- Needed: 30 a year.
- Covers the steering gear at the joint between the two halves of a field robot, and comes off for inspection.
- It is screwed to a ring on the front half: 152 mm outside, 100 mm bore, 5 mm thick, with four M5 threads on a 116 mm circle. Six flush screws on a 140 mm circle hold the ring itself.
- The lids of both halves surround the ring at a radius of 79 mm, with their tops level with the ring's top. The rear lid swings ±30° about the same centre and may come an estimated 2.4 mm closer as the vehicle flexes over a bump.
- Sees rain, soil and hands; carries no working load.

The rear lid sets the diameter. Its top is level with the ring's, so any cap wider than 158 mm would lie on a lid that turns. I stop at the ring's own 152 mm, which leaves 3 mm all round, more than the flexing takes, and still covers the ring's six screws.

With no load but a hand, 2 mm of 5052 aluminium is enough over a 100 mm bore. It is a flat laser-cut disc with four 5.5 mm holes on the 116 mm circle. The holes are plain, for button heads: an M5 countersink would be deeper than the sheet.

A dished cap would shed water better, but it needs a forming tool. I have the disc tumbled, because people touch its rim, and then anodised.

The part in CadQuery (millimetres):

```python
"""Pivot cap."""

import cadquery as cq

SHEET = 2
DRUM_R = 76
CAP_PCD, CAP_SCREWS = 116, 4
CLEAR = {2: 2.4, 2.5: 2.9, 3: 3.4, 4: 4.5, 5: 5.5, 6: 6.6, 8: 9}

result = (
    cq.Workplane("XY")
    .circle(DRUM_R)
    .polarArray(CAP_PCD / 2, 0, 360, CAP_SCREWS)
    .circle(CLEAR[5] / 2)
    .extrude(SHEET)
)
```
